Behind a lift's column, the hoist rope runs up to a sheave at head height, right in front of the person pushing. A cover must keep hands and cables away from it.

Datum: the column's flat back plate, 300 mm wide, top edge 1,714 mm above the floor. Depths are measured rearwards from it.
- M5 threads at 139 mm either side of the middle, every 132 mm from 1,163 to 1,691 mm high.
- Rope: 56 mm deep at the sheave, 70 mm deep at 1,060 mm high.
- Sheave: 58 mm deep, top at 1,680 mm. Its bracket is 36 mm deep, top at 1,692 mm.
- Switches near the plate need 90 mm either side of the middle.
- Below, a sloping control panel rises from 1,075 mm high at 83 mm deep to 1,104 mm at the plate. A notch in it lets the cover through, 2 to 3 mm clear of the rear wall and sides. No gap may open there.
- Removable for service; 400 a year.

The cover has to be deep at the rope, wide at the plate and closed at the top. I fold it from one laser-cut blank of 2 mm DC01 and powder-coat it.

The rear wall stands 83 mm from the plate, so its inside clears the rope by about 11 mm at the bottom and more above. It is 152 mm wide. Angled sides open out to 224 mm, which makes room for the switches, and end in flanges with ten screw holes.

The roof climbs 22.5 degrees towards the column. It passes about 5 mm over the sheave's bracket and ends level with the column's top, and a tool laid on it tends to slide off.

The lower edge reaches through the control panel's notch to 1,060 mm, below its surface. The flanges start higher, at 1,108 mm, just above the panel. Bare metal would leave 2 to 3 mm open around the notch, and 4 mm under the flanges. So I close the joint with a soft self-adhesive foam strip, 10 mm wide and 5 mm thick, on the cover's outside and on the plate right under the flanges. The panel's edge presses 1 to 3 mm into it. On the plate, the strip starts behind the sides' edges, which end 4 mm short of the plate there. The sides stop 4 mm below the roof's upper face, which leaves a slit of just under 2 mm and keeps the bends apart.

CAD program (OpenSCAD, mm):

```openscad
// Rear cover. z = 0 is the cabinet's deck, 258 above the floor; +y points to the column, whose back plate has its rear face at y = 288.

$fn = 96;
eps = 0.01;

SIDES = [1, -1];
CLEAR = 5.5; // M5

DECK_Z = 258;
TRACK_Y = 410;
STEP_X = 150;
STEP_Y = -116;
BACK_T = 6;
CABINET_T = 2;
BACK_Y = TRACK_Y + STEP_Y - BACK_T;
SPINE = [[76, 205], [112, 232], [112, BACK_Y - CABINET_T]];
SPINE_Z = [802, 1422];
SPINE_SLOPE = 22.5;
SPINE_SCREWS = [for (s = SIDES, z = [1163:132:1699]) [s * 139, z - DECK_Z]];

low = SPINE_Z[0];
high = SPINE_Z[1];
x0 = SPINE[0][0];
y0 = SPINE[0][1];
roof = [for (p = SPINE) [p[0], p[1], high + (p[1] - y0) * tan(SPINE_SLOPE)]];
roof_turn = 90 - SPINE_SLOPE;

// Outer face of the sheet in plan, from the front panel to the flange at +x
outline = concat([[-x0, y0]], SPINE, [[STEP_X, SPINE[2][1]]]);

function heading(i) = atan2(outline[i + 1][1] - outline[i][1], outline[i + 1][0] - outline[i][0]);
function turn(i) = i < len(outline) - 1 ? heading(i) - heading(i - 1) : 0;

// Distance from the sharp corner to the start of the bend
function setback(angle) = (angle > 0 ? 2 : 1) * CABINET_T * tan(abs(angle) / 2);

// A bend with inside radius CABINET_T: the sheet arrives along +x with its metal on +y, and the sharp corner is at the origin
module bend(angle, length) {
    translate([-setback(angle), angle > 0 ? 2 * CABINET_T : -CABINET_T, 0])
        rotate(angle > 0 ? -90 : 90 + angle)
            rotate_extrude(angle = abs(angle))
                translate([CABINET_T, 0])
                    square([CABINET_T, length]);
}

// An upright panel from outline point i to the next, with the bend at its first edge; its top runs from z1 to z2
module wall(i, z0, z1, z2) {
    length = norm(outline[i + 1] - outline[i]);
    start = setback(turn(i)) - eps;
    end = length - setback(turn(i + 1)) + eps;

    translate([outline[i][0], outline[i][1], 0]) {
        rotate(heading(i))
            translate([0, CABINET_T, 0])
                rotate([90, 0, 0])
                    linear_extrude(CABINET_T)
                        intersection() {
                            polygon([[0, z0], [0, z1], [length, z2], [length, z0]]);
                            translate([start, z0])
                                square([end - start, max(z1, z2) - z0]);
                        }
        translate([0, 0, z0])
            rotate(heading(i - 1))
                bend(turn(i), z1 - z0);
    }
}

module front_panel() {
    half = x0 - setback(turn(1)) + eps;
    translate([-half, y0, low])
        cube([2 * half, CABINET_T, high - setback(roof_turn) + eps - low]);
}

// A foam strip, 10 wide and 5 thick, is stuck on after painting and closes the joint with the control panel
module roof_panel() {
    edge = [for (p = [[x0 - 3, y0], SPINE[1], SPINE[2]]) [p[0], (p[1] - y0) / cos(SPINE_SLOPE)]];

    translate([0, y0, high])
        rotate([SPINE_SLOPE, 0, 0])
            translate([0, 0, -CABINET_T])
                linear_extrude(CABINET_T)
                    difference() {
                        polygon(concat(edge, [for (i = [2:-1:0]) [-edge[i][0], edge[i][1]]]));
                        translate([-STEP_X, -1])
                            square([2 * STEP_X, 1 + setback(roof_turn) - eps]);
                    }
    translate([x0 - 3, y0, high])
        rotate([0, -90, 0])
            bend(roof_turn, 2 * (x0 - 3));
}

module side_panels() {
    for (i = [0, 1])
        wall(i + 1, low, roof[i][2] - 4, roof[i + 1][2] - 4);
    wall(3, low + 48, roof[2][2] - 6, roof[2][2] - 6);
}

module screws() {
    for (p = SPINE_SCREWS)
        translate([p[0], BACK_Y - CABINET_T - eps, p[1]])
            rotate([-90, 0, 0])
                cylinder(d = CLEAR, h = 3 + eps);
}

difference() {
    union() {
        front_panel();
        roof_panel();
        side_panels();
        mirror([1, 0, 0]) side_panels();
    }
    screws();
}
```
